On either side of a waterproof artificial hand's wrist, a button pushes a sliding rod that frees or locks the wrist. The same button serves both ends of the rod.

All positions are measured outward from the rod's end.

- Rod: 4 mm diameter, with a flat 1.5 mm from its axis over the last 4 mm. The button must not turn on it.
- Travel: 3.2 mm.
- Rubber seal round the button's inner part: bore 5.9 mm, 3 mm long. It lies from -3.4 to -0.4 mm with the button out, and from -0.2 to 2.8 mm with it in. It must always run on a smooth round surface.
- Well outside the seal: 9.0 × 11.0 mm with 3.2 mm corners. On the side where it stands higher, its rim is at 6.6 mm with the button out and 9.8 mm with it in; the face must never sink below it.
- Used with wet fingers, 400 needed yearly.

The seal needs a round surface and the finger a broad one, so the button has two parts: a 6.4 mm stem and a head of 8.6 × 10.6 mm. The stem stretches the 5.9 mm seal by 0.5 mm. It is 7 mm long, from -4 to 3 mm, which covers the seal at both ends of travel. The stem's end is chamfered to enter the rubber.

The head is another 7 mm, so the face is at 10 mm and stays 0.2 mm proud of the rim when pushed in. It has 0.2 mm of room all round in the well.

A D-shaped socket 4 mm deep takes the rod and its flat, and adhesive holds it. Seven slanting grooves, 0.35 mm deep, give wet fingers a hold.

Sintered PA12 suits 400 pieces of this shape. Its surface is too rough for a sliding seal, so the stem is turned smooth and the pores are sealed. The socket has only 0.05 mm of play on the rod, and sintering strays by about 0.2 mm, so it is sintered 0.3 mm small and milled to size.

CAD program (build123d, mm):

```python
"""Wrist button. Its turned stem slides in the greased rubber seal; z points out of the wrist, from the button's face, so the rod's end is at z = -10."""

import math
from build123d import *

ADD = Mode.ADD
CUT = Mode.SUBTRACT
ROD_FLAT = 1.5
ROD_D = 4
BUTTON = (8.6, 10.6)
BUTTON_L = 14
BUTTON_SEAT = 4
STEM_D = 6.4
STEM_L = 7


def path(points, closed=True):
    """Lines through (u, v) or (u, v, corner radius)."""
    spots, corners = [Vector(*p[:2]) for p in points], []
    for k, (point, here) in enumerate(zip(points, spots)):
        if len(point) < 3:
            corners.append((here, None, here))
            continue
        back, on = (spots[k - 1] - here).normalized(), (spots[(k + 1) % len(spots)] - here).normalized()
        half = math.radians(back.get_angle(on)) / 2
        reach, sag = point[2] / math.tan(half), point[2] / math.sin(half) - point[2]
        corners.append((here + back * reach, here + (back + on).normalized() * sag, here + on * reach))
    edges = []
    for k, (start, middle, end) in enumerate(corners):
        if middle is not None:
            edges.append(Edge.make_three_point_arc(start, middle, end))
        following = corners[(k + 1) % len(corners)][0]
        if (closed or k < len(corners) - 1) and (following - end).length > 1e-6:
            edges.append(Edge.make_line(end, following))
    return Wire(edges)


def filled(wire):
    face = Face(wire)
    return face if face.normal_at().Z > 0 else -face


def outline(points):
    return filled(path(points))


def disc(d, at=(0, 0)):
    return Pos(*at) * Face(Wire.make_circle(d / 2))


def oblong(u0, u1, v0, v1, radius=0):
    return outline([(u, v, radius) if radius else (u, v) for u, v in ((u0, v0), (u1, v0), (u1, v1), (u0, v1))])


def tablet(w, h, radius=0, at=(0, 0)):
    return oblong(at[0] - w / 2, at[0] + w / 2, at[1] - h / 2, at[1] + h / 2, radius)


def pad(sketch, plane, start, end, mode=ADD):
    """Extrudes a sketch, or a list of them, between two heights over a plane."""
    faces = [plane.offset(start) * f for s in (sketch if isinstance(sketch, list) else [sketch]) for f in s.faces()]
    return extrude(faces, end - start, dir=plane.z_dir, mode=mode)


def along_z(sketch, start, end, mode=ADD):
    return pad(sketch, Plane.XY, start, end, mode)


def turned(profile, mode=ADD, at=Location()):
    """Revolves (diameter, z) or (diameter, z, corner radius) about z."""
    face = Plane.XZ * outline([(d / 2, *rest) for d, *rest in profile])
    return revolve(at * face, Axis.Z.located(at), mode=mode)


def button_section(grow=0.0):
    return tablet(BUTTON[0] + 2 * grow, BUTTON[1] + 2 * grow, 3 + grow)


def stem_profile():
    return [(STEM_D - 0.6, -BUTTON_L), (STEM_D, 0.4 - BUTTON_L), (STEM_D, STEM_L - BUTTON_L)]


with BuildPart() as part:
    along_z(button_section(), STEM_L - BUTTON_L, 0)
    chamfer(part.edges().group_by(Axis.Z)[-1], 0.6)
    turned([(0, -BUTTON_L), *stem_profile(), (0, STEM_L - BUTTON_L)])
    along_z([tablet(0.6, 20, 0, (1.5 * k, 0)).rotate(Axis.Z, 45) for k in range(-3, 4)], -0.35, 0, CUT)
    along_z(disc(ROD_D + 0.05) & oblong(-3, ROD_FLAT + 0.03, -3, 3), -BUTTON_L, BUTTON_SEAT - BUTTON_L, CUT)

result = part.part
```
